Please design the fixed wall panel that closes the rear of a substation's transformer room, next to the corner.

Take the middle of the opening, the wall's outer face and the sill as datum. The posts' sides stand 412 mm to the left and right. Each post has a rebate facing outward, 31 mm in and 27 mm wide, with a 5 mm inside radius at its root. The steel base beam lies at height 0 and the steel top rail at 2,100 mm; both offer a flat face more than 31 mm deep. The panel should lie flush with the posts.

An upright tube, 30 x 20 mm and 1,900 mm long, will stiffen it down the middle from inside.

It stands outdoors for the life of the station, with warm air behind it, and must keep IP33. Reckon with 300 Pa of wind. It is never opened. We build 300 stations a year, with one panel in each.

A fixed panel needs no hinges or gasket, only a flush face and tight edges. I make it as a shallow pan of 2 mm DC01 sheet, laser-cut and folded on four sides, since 300 a year don't pay for a press tool.

The flanges are 31 mm deep. That is the depth of the rebates, so the side flanges stand on them and the face comes out flush without packing. Top and bottom flanges face the rail and the beam, to which they are welded. A pan 2,100 mm high, exactly the gap between the two, has no play to go in. I make it 2,097 mm high, which leaves 1.5 mm at top and bottom; weld and sealant then close both seams along their whole length.

The pan is 815 mm wide, which leaves 4.5 mm at each post. This brings the flanges' edges on to the flat of the rebate, clear of nearly all the 5 mm radius, and gives a seam wide enough to fill with polyurethane sealant.

With the tube in the middle, the sheet spans about 408 mm. Wind bends it with 0.0003 x 408² / 8 / 0.667 = 9 MPa. The blank's corners are relieved so that all four flanges can be folded. Flanges that end at the relief leave a 5 mm square hole in the face at each corner, open past their ends to the room, so rain gets in and the panel misses IP33. I therefore let the flanges run on behind the relief until they meet. The four corners are then welded shut over the flanges' full depth, against a copper backing, and ground flush before painting. The program draws them so.

The part in build123d (millimetres):

```python
"""Wall panel back."""

from build123d import *

DOOR_H = 2100
MID_POST = 110
TRANSFORMER_LEAF = 900
END_REAR_LEAF = 870
TRANSFORMER_OPENING = 2 * TRANSFORMER_LEAF
SKIN_T = 2
SKIN_R = 3
INNER_R = 4
SEAM = 4
REBATE = 31
WELD_GAP = 1.5  # at the base beam and at the top rail
BACK_PANEL = TRANSFORMER_OPENING - END_REAR_LEAF - MID_POST  # the door beside this panel is as wide as the end's rear leaf


def outline(points):
    area = sum(a[0] * b[1] - a[1] * b[0] for a, b in zip(points, [*points[1:], points[0]]))
    with BuildSketch() as sketch:
        Polygon(*(points if area > 0 else points[::-1]), align=None)
    return sketch.sketch


def prism(sketch, axis, start, end, mode=Mode.ADD):
    """Extrudes a sketch along X (drawn in y, z), Y (drawn in x, z) or Z (drawn in x, y)."""
    low, high = sorted((start, end))
    plane = {"X": Plane.YZ.offset(low), "Y": Plane.XZ.offset(-high), "Z": Plane.XY.offset(low)}[axis]
    extrude(plane.location * sketch, high - low, dir=plane.z_dir, mode=mode)


def rounded_block(x0, x1, y0, y1, z0, z1, radius):
    """Its four edges at y0 are rounded."""
    with BuildPart() as part:
        prism(outline([(x0, z0), (x1, z0), (x1, z1), (x0, z1)]), "Y", y0, y1)
        fillet(part.faces().sort_by(Axis.Y)[0].edges(), radius)
    return part.part


def tray(x0, x1, z0, z1, depth, radius=INNER_R):
    """A sheet on y = 0 with four flanges folded toward +y. They meet at the corners, which are drawn as welded and ground."""
    x0, x1 = sorted((x0, x1))
    add(rounded_block(x0, x1, 0, depth, z0, z1, SKIN_T + radius))
    add(rounded_block(x0 + SKIN_T, x1 - SKIN_T, SKIN_T, depth, z0 + SKIN_T, z1 - SKIN_T, radius), mode=Mode.SUBTRACT)


opening = BACK_PANEL

with BuildPart() as part:
    tray(-(opening - SEAM) / 2 + 0.5, (opening - SEAM) / 2 - 0.5, WELD_GAP, DOOR_H - WELD_GAP, REBATE, SKIN_R)

result = part.part
```
